- Carries one of eight small wheels that support the rim of a turning table.
- The wheel is acetal, 26 mm in diameter and 7 mm wide, with a 6 mm bore. A recess 10 mm across and 1.7 mm deep surrounds the bore on the side away from the block.
- The block is 12 mm thick, with a reamed 6 mm hole right through. The wheel needs 0.5 mm of end play beside it.
- Other parts sweep close past the wheel's recessed side, so nothing may stand proud there. Behind the block 10 mm are free.
- Load: 150 N on the wheel when someone leans on the table; 90 rpm at the table.
- Crumbs, sauce and wash water reach it. The wheel must be replaceable.
- 2,400 a year.

The axle has to hold the wheel from one side only and still come out for a new wheel. So it gets a head at one end and a clip groove at the other.

The head is 9 mm across and 1.5 mm thick, and lies 0.2 mm below the wheel's face in its recess. From head to groove is 17.8 mm: 5.3 of wheel, 0.5 of play and 12 of block. The groove is 5 mm in diameter and takes a 0.7 mm clip behind the block, where the end stands out 2.3 mm.

The shank is 5.94 mm, so that the wheel runs freely. A 150 N load 4 mm from the block bends it to 29 MPa.

Stainless 303 turns cleanly and stands the washing. Everything is round about one axis, so each axle is finished on the lathe and parted off.

The part in CadQuery (millimetres):

```python
"""Wheel axle."""

import cadquery as cq

WHEEL_W, WHEEL_RECESS, WHEEL_PLAY, AXLE_D = 7, (10, 1.7), 0.5, 6
WHEEL_BLOCK = (12, 24, 50)


def clevis_pin(d, grip, groove, clip, head):
    """The profile of a pin with a head, and a groove for a clip so thick."""
    r = d / 2 - 0.03
    return [(0, -grip - clip - 1.6), (r - 0.4, -grip - clip - 1.6), (r, -grip - clip - 1.2), (r, -grip - clip - 0.05), (groove / 2, -grip - clip - 0.05), (groove / 2, -grip), (r, -grip), (r, 0), (head / 2, 0), (head / 2, 1.5), (0, 1.5)]


AXLE_GRIP = WHEEL_W - WHEEL_RECESS[1] + WHEEL_PLAY + WHEEL_BLOCK[0]
AXLE_PROFILE = clevis_pin(AXLE_D, AXLE_GRIP, 5, 0.7, WHEEL_RECESS[0] - 1)

axle = cq.Workplane("XZ").polyline(AXLE_PROFILE).close().revolve(360, (0, 0), (0, 1))

result = axle
```
